- Holds two cable bundles, 17 and 12.6 mm thick, by cable ties at two places in a robot. The same piece should serve both.
- Both places offer two M5 fixing points, 20 mm apart, on a flat seat. Distances are from the line through them and from the seat.
- Place A, under a deck: a pad of 50 × 40. The bundles run level, parallel to that line, 58 from the seat, one on each side of the bracket.
- Place B, on a floor: the bundles rise side by side, 18 mm apart, through an opening 58 wide that spans 5 to 45 mm from the line. The cover round it is 62 high, and the ties must sit above it.
- A fitter's tug of 100 N at the ties must not bend it.
- Dust and some damp. Two per robot, 3,000 a year.

An angle of 3 mm sheet does both jobs: laser cut, brushed, bent once and zinc plated.

Place B sets the height. The upper tie hole is at 67, which is 5 mm above the cover, and the upright ends at 76. It is 44 wide, so it passes the 58 opening and still backs both bundles, which together reach 17.5 mm from the middle.

The second tie hole is 18 below the first. The pair is centred on 58, where place A's level bundles cross, so a tie can go through both holes round each bundle. Both holes are 8 mm.

Left as the laser cuts them, the edges would cut into ties, cables and hands. So the flat blank is brushed on both faces, which breaks all of them, with the rims of the tie holes, by 0.3 mm before bending and plating. The program draws them sharp and gives the break as a note.

The foot is 24 deep with two 5.5 holes, 15 from the upright's outer face. That keeps the screw heads clear of the bend, whose inner radius is 3.

A tug of 100 N at 67 mm gives 6.7 N m. Over 44 × 3² / 6 = 66 mm³ that is 102 MPa, against 355 for S355.

CAD program (CadQuery, mm):

```python
"""Tie bracket, standing on its seat at z = 0 as at place B; y = 0 is the upright's outer face, and the line through the fixing points is at y = 15."""

import cadquery as cq

CLEARANCE = {3: 3.4, 4: 4.5, 5: 5.5, 6: 6.6, 8: 9, 10: 11, 12: 13.5, 16: 18}
# Edge break 0.3 of all cut edges and hole rims, brushed before bending and plating; they are drawn sharp
TIE_BRACKET = dict(width=44, foot=24, height=76, sheet=3, radius=3)
TIE_BRACKET_HOLES, TIE_PITCH = [(-10, 15), (10, 15)], 18

t, r, height = TIE_BRACKET["sheet"], TIE_BRACKET["radius"], TIE_BRACKET["height"]

angle = (
    cq.Workplane("YZ")
    .moveTo(r + t, 0)
    .lineTo(TIE_BRACKET["foot"], 0)
    .lineTo(TIE_BRACKET["foot"], t)
    .lineTo(t + r, t)
    .tangentArcPoint((t, t + r), relative=False)
    .lineTo(t, height)
    .lineTo(0, height)
    .lineTo(0, r + t)
    .tangentArcPoint((r + t, 0), relative=False)
    .close()
)
bracket = angle.extrude(TIE_BRACKET["width"] / 2, both=True)

bracket = (
    bracket.copyWorkplane(cq.Workplane("XY", origin=(0, 0, t)))
    .pushPoints(TIE_BRACKET_HOLES)
    .hole(CLEARANCE[5])
)
bracket = (
    bracket.copyWorkplane(cq.Workplane("XZ"))
    .pushPoints([(0, height - 9 - z) for z in (0, TIE_PITCH)])
    .hole(8)  # for the ties
)

result = bracket
```
